This plate closes a robot's base and spreads the feet of the cabinet above, 150 kg in all. Origin at its centre, x forward.

- Four wall flanges lie below, with M5 threads at x ±197 and ±369, y ±40.
- Cabinet pillars stand at the same x, y ±120, each with a 16 spigot and an M8 screw through it.
- Cable bushes for 70 holes: x ±283, y 0.
- Scanners, 62 across, at (486, 204) and (-486, -204) must slide out endwise. Each has two M4 screws, 37 to either side in y.
- Covers and brackets need M4 threads at y ±176, x 0, ±110, ±200, ±372; at (±423.5, ±100); and at (462, -115), (462, 80) and their half-turn copies.
- A finger tray 232 wide starts at x 482.5.
- The covers' inner faces are at x ±538.5 and y ±258.5, corner radius 53.5.

100 a year.

The pillars stand directly over the wall flanges, so the plate is squeezed there and hardly bent. What sets its thickness is the M4 threads: 4 mm gives them one diameter. It is S235, laser-cut flat, with 26 threads tapped in a jig.

The outline is 1,070 x 510 with 50 corners, 3.5 inside the covers all round. Pillar holes are 16.3, so the spigots locate the pillars with 0.3 of play. The screws into the walls pass 5.5 holes.

Each scanner gets a slot 64 wide that runs out to the end. A round hole would trap the scanner when its cover is pulled off. The slot leaves only 3 of metal beside the scanner's threads, which is acceptable for so light a unit.

At the front a notch 244 wide, cut back to x 476, clears the finger tray. No neighbour uses the middle, so a 270 x 280 opening there saves 2.4 kg.

The part in CadQuery (millimetres):

```python
"""Top plate. x and y count from its centre, z from the ground: the plate lies at z 245.5 to 249.5."""

import cadquery as cq

skin = 1.5  # covers and doors
clearance = {2.5: 2.9, 3: 3.4, 4: 4.5, 5: 5.5, 6: 6.6, 8: 9}  # ISO 273, medium
length, width, corner = 1080, 520, 55
ledge_z = 251
end_x = 416
shelf_y = 160
neck_x = 484
neck_y = 198
neck_screws_x = (-200, 0, 372)
neck_screws_y = (-115, 80)  # on either side of the buttons
dip_top = 230
scanner_at = (486, 204)
scanner_d = 62
scanner_pcd = 74
wheel_x = 283
top_t = 4
top_z = ledge_z - skin  # upper face of the top plate
plate_inset = 5
bay = 58  # from an axle to the cross walls on either side of it
wall_flange = 44
pillar_y = 120
pillar_pilot_d, pillar_pilot_play = 16, 0.3  # its spigots in the top plate
harness_at, harness_d = (-wheel_x, 0), 70
battery_l = 270

wall_bolt_x = wall_flange - 16
wall_bolts_x = [axle + side * (bay + wall_bolt_x) for axle in (-wheel_x, wheel_x) for side in (-1, 1)]
pillar_xy = [(x, y) for x in wall_bolts_x for y in (-pillar_y, pillar_y)]
top_screws = [(x, y) for x in wall_bolts_x for y in (-40, 40)]
flange_screw_y = shelf_y + 16
panel_screws_x = [-110, 0, 110] + [side * x for x in (-neck_screws_x[0], neck_screws_x[2]) for side in (-1, 1)]
cover_screws = [(end_x + 7.5, y) for y in (-100, 100)]
end_feet = [(neck_x - neck_y + flange_screw_y, y) for y in neck_screws_y]
scanner_screws = [(scanner_at[0], scanner_at[1] + side * scanner_pcd / 2) for side in (-1, 1)]


def both_sides(xs, y):
    return [(x, side * y) for x in xs for side in (-1, 1)]


def both_ends(places):
    return [(turn * x, turn * y) for turn in (1, -1) for x, y in places]


def rounded_plate(l, w, r):
    return (
        cq.Workplane("XY", origin=(0, 0, top_z))
        .rect(l, w)
        .extrude(-top_t)
        .edges("|Z")
        .fillet(r)
    )


plate = (
    rounded_plate(length - 2 * plate_inset, width - 2 * plate_inset, corner - plate_inset)
    .cut(rounded_plate(battery_l, 2 * shelf_y - 40, 20))
    .cut(rounded_plate(2 * (length / 2 - neck_x + 8), dip_top + 14, 5).translate((length / 2, 0, 0)))
)

# open to the ends, so that a scanner slides out with its shell
slot_d = scanner_d + 2
plate = (
    plate.pushPoints(both_ends([(length / 2, scanner_at[1])]))
    .slot2D(2 * (length / 2 - scanner_at[0]) + slot_d, slot_d)
    .cutBlind(-top_t)
)

plate = plate.pushPoints(both_ends([harness_at])).hole(harness_d, top_t)
plate = plate.pushPoints(pillar_xy).hole(pillar_pilot_d + pillar_pilot_play, top_t)
plate = plate.pushPoints(top_screws).hole(clearance[5], top_t)
plate = plate.pushPoints(
    both_sides(panel_screws_x, flange_screw_y) + both_ends(cover_screws + end_feet + scanner_screws)
).hole(4, top_t)

result = plate
```
